This case houses the gears and crank shaft of a harvester's electric cutter bar. Datum: shaft axis, open rim at z = 0, bar toward −x; millimetres.

- Rear bearing 22 × 7, inner face at z = −18; 365 N in a mid-stroke jam.
- Gear 74.5 across, down to z = −17.5 with its hub; pinion 20.5 across at y = 45.
- Motor face at z = −29, centred on the pinion: 70 square, 24 pilot, four M5 on a 58 square; sealed.
- Rod eye 20 wide along y = 4, underside at z = −6; it may drop 1 at most.
- Bar flange at x = −72: 5 mm dowels at y ±24, z −7; M5 at y ±24, z −16. A felt 30 wide, centred on y = 4, needs backing.
- Bearing bridge on the rim: 5 mm dowels at (−39, ±23), M5 at (−51, ±23).
- Cover: M6 at (32.9, ±32.9).
- M6 × 1 grease nipple at the back.
- Soil and hose water; 100 a year, no casting patterns.

Without casting patterns, the case is milled from 6061-T6 plate in three set-ups, the third for the holes in the nose's end, and painted.

The chamber has a radius of 40 mm and the pinion's pocket 13 mm, which leaves 2.75 mm round both sets of teeth. Walls are 3 mm.

The body is 22 mm deep, so its floor is 4 mm thick. The bearing's 7 mm seat would break through that. A boss of 15 mm radius therefore stands on the back, joined to the 7 mm thick motor pad. The seat is 22.01 mm, so the bearing slides in by hand.

Two of the motor's threads lie under the gear chamber. They are blind, and keep 2.2 mm of metal above them so that no grease leaks. An O-ring groove surrounds the pilot bore.

The land under the rod's eye lies at z = −6.5, 0.5 mm away. At the nose the channel is 22 mm wide, which leaves 4 mm behind the felt on each side.

The part in CadQuery (millimetres):

```python
"""Gear case."""

from math import acos, atan2, cos, degrees, hypot, radians, sin, sqrt
import cadquery as cq

PIN_LINE = 4  # the drive pins run this far beside the cam shaft's axis
CUT_Z = 1  # the plane in which the blades meet
RING_SLIP = 0.01
PRESS = 0.01  # a dowel's hole is this much under size; the m6 dowel adds 0.008
SLIP = 0.02
LEAD_IN = 0.5
EDGE = 0.3
PITCH = {3: 0.5, 4: 0.7, 5: 0.8, 6: 1}  # ISO coarse threads
SHAFT_BEARING = (7, 22, 7)  # 627-2RS: bore, outside, width
ROD_BEARING = (25, 37, 7)  # 6805-2RS
WASHER_T = 0.5
DOWEL_D = 5
COVER_SCREW = (6, 25)  # thread and length
BRIDGE_SCREW = (5, 25)
FLANGE_SCREW = (5, 16)
MOTOR_SCREW = (5, 16)
NIPPLE_THREAD = 6
O_RING_D = 28
O_GROOVE_W = 2
O_GROOVE_DEPTH = 1.15
MODULE = 1.25
PINION_TEETH, GEAR_TEETH = 14, 58
CENTRES = MODULE * (PINION_TEETH + GEAR_TEETH) / 2
GEAR_W = 6
HUB_L = 3.5
LOBE_W = ROD_BEARING[2]
COLLAR_T = 1.5
GEAR_GAP = 0.5  # between the rear big-end bearing and the gear
REAR_LOBE_Z = CUT_Z - COLLAR_T
GEAR_FACE_Z = REAR_LOBE_Z - LOBE_W - GEAR_GAP
HUB_END_Z = GEAR_FACE_Z - GEAR_W - HUB_L
FLOOR_Z = HUB_END_Z - WASHER_T
ROD_T = 4
ROD_OFFSET = COLLAR_T + (LOBE_W - ROD_T) / 2  # from the cutting plane to each rod
EYE_GUIDE = ROD_OFFSET + ROD_T + 0.5  # from the cutting plane to the lands in case and cover that keep the eyes on their pins
CHAMBER_R, POCKET_R, WALL, CASE_DEPTH = 40, 13, 3, 22
NECK_R, BLEND_R, BACK_R = 20, 6, 3
ROUND_PILOT_R, ROUND_STOP_X, ROUND_STOP_ANGLE = 0.5, -39, 35  # the back edge's rounding runs out beside the pad
NOSE_L, NOSE_W, CHANNEL_W, CHANNEL_DEPTH, GUTTER_W = 72, 60, 30, 10, 11
MOUTH_W, DAM_T = 22, 3  # the gutter ends short of the flange, so that the nose backs the felt all round
EAR_R, EAR_AT, EAR_ANGLE = 7.5, 46.5, 45
NOSE_HOLE_Y, NOSE_SCREW_X, NOSE_DOWEL_X = 23, -51, -39
PAD_W, PAD_T, PAD_R = 70, 7, 5
PAD_Z = -CASE_DEPTH - PAD_T
BOSS_R = 15  # bearing boss on the back
RELIEF_D, RELIEF_DEPTH = 16, 1  # clears the rear bearing's inner ring
NIPPLE_AT, NIPPLE_LUG_R = (-23, -15), 6
CASE_DOWEL_DEPTH, DOWEL_ROOM = 7, 1
COVER_TAP, FLANGE_TAP, MOTOR_TAP, NIPPLE_TAP = 14, 13, 7.2, 7.5  # thread depths
TAP_ROOM = 2  # pitches of core hole under a thread
EARS = [(EAR_AT * cos(radians(EAR_ANGLE)), side * EAR_AT * sin(radians(EAR_ANGLE))) for side in (1, -1)]
BRIDGE_SCREWS, BRIDGE_DOWELS = ([(x, side * NOSE_HOLE_Y) for side in (1, -1)] for x in (NOSE_SCREW_X, NOSE_DOWEL_X))
FLANGE_HOLE_Y, CASE_SCREW_Z, FLANGE_DOWEL_Z = 24, -16, -7
CASE_SCREWS, FLANGE_DOWELS = ([(side * FLANGE_HOLE_Y, z) for side in (1, -1)] for z in (CASE_SCREW_Z, FLANGE_DOWEL_Z))
MOTOR_HOLE_PITCH = 58
PILOT_D = 24
MOTOR_SCREWS = [(i * MOTOR_HOLE_PITCH / 2, CENTRES + j * MOTOR_HOLE_PITCH / 2) for i in (1, -1) for j in (1, -1)]
BLIND_MOTOR_SCREWS, OPEN_MOTOR_SCREWS = MOTOR_SCREWS[1::2], MOTOR_SCREWS[::2]  # the blind pair lies under the gear chamber
TOP = cq.Plane(origin=(0, 0, 0), xDir=(1, 0, 0), normal=(0, 0, 1))
FLOOR = cq.Plane(origin=(0, 0, FLOOR_Z), xDir=(1, 0, 0), normal=(0, 0, 1))
NOSE_END = cq.Plane(origin=(-NOSE_L, 0, 0), xDir=(0, -1, 0), normal=(-1, 0, 0))
BACK = cq.Plane(origin=(0, 0, PAD_Z), xDir=(1, 0, 0), normal=(0, 0, -1))


def from_below(places):
    """Places on the back, whose y axis points the other way."""
    return [(x, -y) for x, y in places]


def drill(body, plane, places, d, depth):
    return body.copyWorkplane(cq.Workplane(plane)).pushPoints(places).hole(d, depth)


def tapped_hole(body, plane, places, d, depth):
    """A blind thread over its core hole."""
    body = drill(body, plane, places, d, depth)
    return drill(body, plane, places, d - PITCH[d], depth + TAP_ROOM * PITCH[d])


def seat(body, plane, places, d, depth, lead_in=LEAD_IN):
    """A fitted bore with its lead-in."""
    cone = cq.Solid.makeCone(d / 2 + lead_in, d / 2, lead_in, cq.Vector(0, 0, 0), cq.Vector(0, 0, -1))
    body = drill(body, plane, places, d, depth)
    return (
        body.copyWorkplane(cq.Workplane(plane))
        .pushPoints(places)
        .cutEach(lambda place: cone.moved(place), True)
    )


def chamber_outline(wall=0):
    """Gear chamber and pinion pocket with the neck between them, grown by a wall."""
    to_chamber = CHAMBER_R + WALL + NECK_R
    to_pocket = POCKET_R + WALL + NECK_R
    neck_y = (to_chamber**2 - to_pocket**2 + CENTRES**2) / (2 * CENTRES)
    neck_x = sqrt(to_chamber**2 - neck_y**2)
    chamber_r, pocket_r = CHAMBER_R + wall, POCKET_R + wall
    x1, y1 = neck_x * chamber_r / to_chamber, neck_y * chamber_r / to_chamber
    x2, y2 = neck_x * pocket_r / to_pocket, CENTRES + (neck_y - CENTRES) * pocket_r / to_pocket
    return (
        cq.Workplane("XY")
        .moveTo(-x1, y1)
        .threePointArc((0, -chamber_r), (x1, y1))
        .tangentArcPoint((x2, y2), relative=False)
        .threePointArc((0, CENTRES + pocket_r), (-x2, y2))
        .tangentArcPoint((-x1, y1), relative=False)
        .close()
    )


def case_blank():
    ears = cq.Workplane("XY").pushPoints(EARS).circle(EAR_R).extrude(-CASE_DEPTH)
    nose = cq.Workplane("XY").center(-NOSE_L / 2, 0).rect(NOSE_L, NOSE_W).extrude(-CASE_DEPTH)
    rough = chamber_outline(WALL).extrude(-CASE_DEPTH).union(ears).union(nose)
    outline = rough.faces(">Z").val().outerWire()
    return (
        cq.Workplane("XY")
        .add(outline)
        .toPending()
        .offset2D(BLEND_R, "intersection")
        .offset2D(-BLEND_R)
        .extrude(-CASE_DEPTH)
    )


def motor_pad():
    """Motor pad, bearing boss and the grease nipple's lug."""
    base = cq.Workplane("XY", origin=(0, 0, PAD_Z))
    boss = base.circle(BOSS_R).extrude(PAD_T)
    x, y = NIPPLE_AT
    lug = (
        cq.Workplane("XY", origin=(x / 2, y / 2, PAD_Z))
        .slot2D(hypot(x, y) + 2 * NIPPLE_LUG_R, 2 * NIPPLE_LUG_R, degrees(atan2(y, x)))
        .extrude(PAD_T)
    )
    pad = (
        cq.Workplane("XY", origin=(0, CENTRES, PAD_Z))
        .rect(PAD_W, PAD_W)
        .extrude(PAD_T)
        .edges("|Z")
        .fillet(PAD_R)
        .union(boss)
        .union(lug)
    )
    # the corners where pad and lug meet the boss
    pad = (
        pad.edges("|Z")
        .filter(lambda e: hypot(e.Center().x, e.Center().y) < BOSS_R + 0.01 and abs(e.Center().y) > 1)
        .fillet(BLEND_R)
    )
    # relief for the rounding cutter, about the centre of the blend beside the ear
    reach, arm = CHAMBER_R + WALL + BLEND_R, EAR_R + BLEND_R
    angle = radians(EAR_ANGLE) - acos((reach**2 + EAR_AT**2 - arm**2) / (2 * reach * EAR_AT))
    relief = (
        cq.Workplane("XY", origin=(reach * cos(angle), reach * sin(angle), PAD_Z))
        .circle(BLEND_R + BACK_R + ROUND_PILOT_R)
        .extrude(PAD_T)
    )
    return pad.cut(relief)


def rounding_stops():
    """Where the rounding cutter's axis stops on each side of the pad."""
    reach = EAR_R + ROUND_PILOT_R
    return [(ROUND_STOP_X, NOSE_W / 2 + ROUND_PILOT_R),
            (EARS[0][0] + reach * cos(radians(ROUND_STOP_ANGLE)), EARS[0][1] + reach * sin(radians(ROUND_STOP_ANGLE)))]


nose_stop, ear_stop = rounding_stops()
run_out = (
    cq.Workplane("XZ")
    .moveTo(0, 0)
    .lineTo(BACK_R + ROUND_PILOT_R, 0)
    .threePointArc(
        (BACK_R + ROUND_PILOT_R - BACK_R * cos(radians(45)), BACK_R - BACK_R * sin(radians(45))),
        (ROUND_PILOT_R, BACK_R),
    )
    .lineTo(0, BACK_R)
    .close()
    .revolve(360, (0, 0, 0), (0, 1, 0))
)

blank = case_blank()
case = blank.faces("<Z").edges("not <X").fillet(BACK_R)

top = CENTRES + PAD_W / 2
under_pad = (
    cq.Workplane("XY")
    .polyline([(nose_stop[0], NOSE_HOLE_Y), EARS[0], ear_stop, (ear_stop[0], top), (nose_stop[0], top)])
    .close()
    .extrude(-CASE_DEPTH)
    .intersect(blank)
)
case = case.union(under_pad)
for x, y in (nose_stop, ear_stop):
    case = case.cut(run_out.translate((x, y, -CASE_DEPTH)))
case = case.union(motor_pad())

case = case.cut(chamber_outline().extrude(FLOOR_Z))
# The way of the blades' tails and the rods' eyes.
channel = (
    cq.Workplane("XY")
    .center(-NOSE_L / 2, PIN_LINE)
    .rect(NOSE_L, MOUTH_W)
    .extrude(-(EYE_GUIDE - CUT_Z))
)
gutter = (
    cq.Workplane("XY")
    .center(-(NOSE_L - DAM_T) / 2, (GUTTER_W - CHANNEL_W) / 2)
    .slot2D(NOSE_L - DAM_T, GUTTER_W)
    .extrude(-CHANNEL_DEPTH)
)
case = case.cut(channel).cut(gutter)

case = seat(case, FLOOR, [(0, 0)], SHAFT_BEARING[1] + RING_SLIP, SHAFT_BEARING[2])
case = drill(case, FLOOR, [(0, 0)], RELIEF_D, SHAFT_BEARING[2] + RELIEF_DEPTH)
case = tapped_hole(case, TOP, EARS, COVER_SCREW[0], COVER_TAP)
case = tapped_hole(case, TOP, BRIDGE_SCREWS, BRIDGE_SCREW[0], COVER_TAP)
case = seat(case, TOP, BRIDGE_DOWELS, DOWEL_D - PRESS, CASE_DOWEL_DEPTH + DOWEL_ROOM, EDGE)
case = tapped_hole(case, NOSE_END, CASE_SCREWS, FLANGE_SCREW[0], FLANGE_TAP)
case = seat(case, NOSE_END, FLANGE_DOWELS, DOWEL_D - PRESS, CASE_DOWEL_DEPTH + DOWEL_ROOM, EDGE)

case = seat(case, BACK, from_below([(0, CENTRES)]), PILOT_D + SLIP, FLOOR_Z - PAD_Z)
o_groove = (
    cq.Workplane("XY", origin=(0, CENTRES, PAD_Z))
    .circle(O_RING_D / 2 + O_GROOVE_W)
    .circle(O_RING_D / 2)
    .extrude(O_GROOVE_DEPTH)
)
case = case.cut(o_groove)
case = drill(case, BACK, from_below(OPEN_MOTOR_SCREWS), MOTOR_SCREW[0], PAD_T)
case = tapped_hole(case, BACK, from_below(BLIND_MOTOR_SCREWS), MOTOR_SCREW[0], MOTOR_TAP)
case = drill(case, BACK, from_below([NIPPLE_AT]), NIPPLE_THREAD, NIPPLE_TAP)
case = drill(case, BACK, from_below([NIPPLE_AT]), NIPPLE_THREAD - PITCH[NIPPLE_THREAD], FLOOR_Z - PAD_Z)

result = case
```
